This part turns one jaw of a timber grapple. It joins the jaw's cross tube to the drive pins, and two others share the work.

Datum is the jaw's pivot axis, u outward and v up:
- Cylinder pin at (77, 40), 45 mm bore, 63 kN.
- Timing link pin at (-70, -44), 45 mm bore, up to 95 kN. This pin enters from the link's side, and its end, with a 1.5 mm chamfer, comes flush with the other face.
- Cross tube at (24, -122), turned to a 98.6 mm seat with a shoulder.

The pivot pins themselves stop short of this part, but its neighbours on both sides are bored in line on the pivot axis after welding. All pin bores are finished then. The link runs 1.25 mm from one face. Expect shock loads and grit. We build 400 a year.

Three loaded points in one plane call for a flat plate. It is plasma cut from 12.7 mm wear steel. Less the bore's lead-in and the pin's chamfer, the link pin has only 10.2 mm of this thickness to bear on, 95,000/(45 × 10.2) = 207 MPa, and hard plate keeps that bore round under shocks.

The outline is a belt drawn round circles: 41 mm radius at the drive pins, 42 mm at the pivot and 62.8 mm at the tube. It has no inside corners where a crack could start. At the link pin 18.5 mm of steel remains on each side, or 202 MPa.

The tube hole is milled to 99.0 mm, 0.4 mm over the seat, so the plate slides up to its shoulder and stands true for welding. A 45 mm hole on the pivot axis lets the boring bar through. The link pin's bore has a 1 mm lead-in where the pin arrives.

The model, in FreeCAD:

```python
"""Inner middle lever."""

import math
import FreeCAD as App
import Part
from FreeCAD import Vector

CRANK = (77, 40)  # cylinder pin on either jaw
LINK_CRANK = (-70, -44)  # link pin on the inner jaw
WELD_GAP = 0.4  # on diameter, where a turned piece is welded into a pierced or milled hole
BORE = 45  # H7
LEAD_IN = 1
LEVER_T = 12.7
INNER_TUBE = (24, -122, 101.6, 19.05)  # cross tube (u, v, diameter, wall)
SEAT_STEP = 1.5  # on the radius; the cross tube is turned down by this, up to a shoulder for this lever
LOBE_R, HUB_R, TUBE_LAND = 41, 42, 12


def polar(r, angle):
    return (r * math.cos(math.radians(angle)), r * math.sin(math.radians(angle)))


def belt(discs):
    """The face inside a belt drawn round discs (x, y, radius), which are listed anticlockwise."""
    pairs = list(zip(discs, discs[1:] + discs[:1]))
    normals = [math.degrees(math.atan2(b[1] - a[1], b[0] - a[0]) - math.acos((a[2] - b[2]) / math.dist(a[:2], b[:2]))) for a, b in pairs]
    rim = lambda disc, angle: Vector(*disc[:2], 0) + Vector(*polar(disc[2], angle), 0)
    edges = []
    for k, (a, b) in enumerate(pairs):
        turn = (normals[k] - normals[k - 1]) % 360
        edges.append(Part.Arc(rim(a, normals[k - 1]), rim(a, normals[k] - turn / 2), rim(a, normals[k])).toShape())
        edges.append(Part.LineSegment(rim(a, normals[k]), rim(b, normals[k])).toShape())
    return Part.Face(Part.Wire(edges))


def countersunk(at, along, d):
    return Part.makeCone(d / 2, 0, d / 2, Vector(*at), Vector(*along))


def plate(outline, thickness, holes, lead_ins=()):
    piece = outline.extrude(Vector(0, 0, thickness))
    for u, v, d in holes:
        piece = piece.cut(Part.makeCylinder(d / 2, thickness, Vector(u, v, 0)))
    for lead_in in lead_ins:
        piece = piece.cut(lead_in)
    return piece


def seat_hole(tube):
    return (*tube[:2], tube[2] - 2 * SEAT_STEP + WELD_GAP)


MIDDLE_LEVER = [CRANK, (0, 0), LINK_CRANK], INNER_TUBE, (*LINK_CRANK, 0)


def lever_outline(pins, tube):
    return belt([(*at, HUB_R if at == (0, 0) else LOBE_R) for at in pins] + [(*tube[:2], tube[2] / 2 + TUBE_LAND)])


def lever(pins, tube, mouth):
    lead_in = countersunk(mouth, (0, 0, -1 if mouth[2] else 1), BORE + 2 * LEAD_IN)
    return plate(lever_outline(pins, tube), LEVER_T, [(*at, BORE) for at in pins] + [seat_hole(tube)], [lead_in])


result = lever(*MIDDLE_LEVER)
Part.show(result)
```
